Four blocks join the mast of a 1.5 t stacker to its chassis, two at the foot and two at the deck, so that the mast can be taken off.

**Interfaces**, from the seat face (z = 0), the rail's front face (y = 0, forward positive) and the midpoint between the screws (x = 0):
- The mast rail's face is 44 mm wide, from x = -19 to 25. The block joins it permanently.
- A 20 mm bulkhead stands against the rail. Its notch is 80 mm high and open from x = -39 to 41.
- Two M12 screws enter the seat at x = ±17, y = 26, and reach 29 to 30 mm into the block.

**Load** on each block: about 4.5 kN fore and aft, and up to 8 kN upward from the lifting chains.

**Number**: 1,600 a year, one pattern for all four places.

The block has to come through the bulkhead and still offer room for screws in front of it. A depth of 50 mm leaves 30 mm beyond the plate, with 24 mm from the screw centres to the front edge.

It is a 70 x 50 x 70 piece sawn from S355 flat bar, which welds readily to the rail. Its 70 mm width overlaps the rail's face by 16 mm on one side and 10 mm on the other, so the welds have a ledge on both. The height gives 70 mm of weld along each side and leaves 10 mm in the notch for fitting.

The two M12 threads are 34 mm deep and blind, enough for the screws at either seat. They are tapped in a jig after the mast is welded, since welding would pull finished holes out of place. The seat is masked from the coating. Turned over, the same block serves at the deck.

The part in OpenSCAD (millimetres):

```openscad
// Mast block. It is screwed on at z = 0.
//
// Here y = 0 is the middle of the block and +y points back to the rail, whose face is at y = 25; the brief's y is 25 minus this y.

$fn = 96;
eps = 0.01;

MAST_BLOCK = [70, 50, 70];
BLOCK_X = 311;
MAST_SCREWS = [for (u = [-17, 17]) [BLOCK_X + u, -176]];
MAST_Y = -90;
OUTER_W = 120;
OUTER_FRONT = MAST_Y - OUTER_W / 2;
PITCH = [[3, 0.5], [4, 0.7], [5, 0.8], [6, 1], [8, 1.25], [10, 1.5], [12, 1.75], [16, 2]];

// Revolves a profile of (diameter, z) about the z axis.
module turned(profile) {
    rotate_extrude()
        polygon([for (p = profile) [p[0] / 2, p[1]]]);
}

// A blind thread under the mouth, with its tap drill's hole three pitches deeper.
module blind_tap(d, depth) {
    pitch = lookup(d, PITCH);
    core = round(10 * (d - pitch + 1e-6)) / 10;
    floor_depth = depth + 3 * pitch;
    turned([
        [0, eps], [d, eps], [d, -depth], [core, -depth],
        [core, -floor_depth], [0, -floor_depth - core / 2 / tan(59)]
    ]);
}

BLOCK_HOLES = [for (p = MAST_SCREWS) [p[0] - BLOCK_X, p[1] - OUTER_FRONT + MAST_BLOCK[1] / 2]];

difference() {
    translate([-MAST_BLOCK[0] / 2, -MAST_BLOCK[1] / 2, 0])
        cube(MAST_BLOCK);
    for (p = BLOCK_HOLES)
        translate([p[0], p[1], 0])
            rotate([180, 0, 0])
                blind_tap(12, 34);
}
```
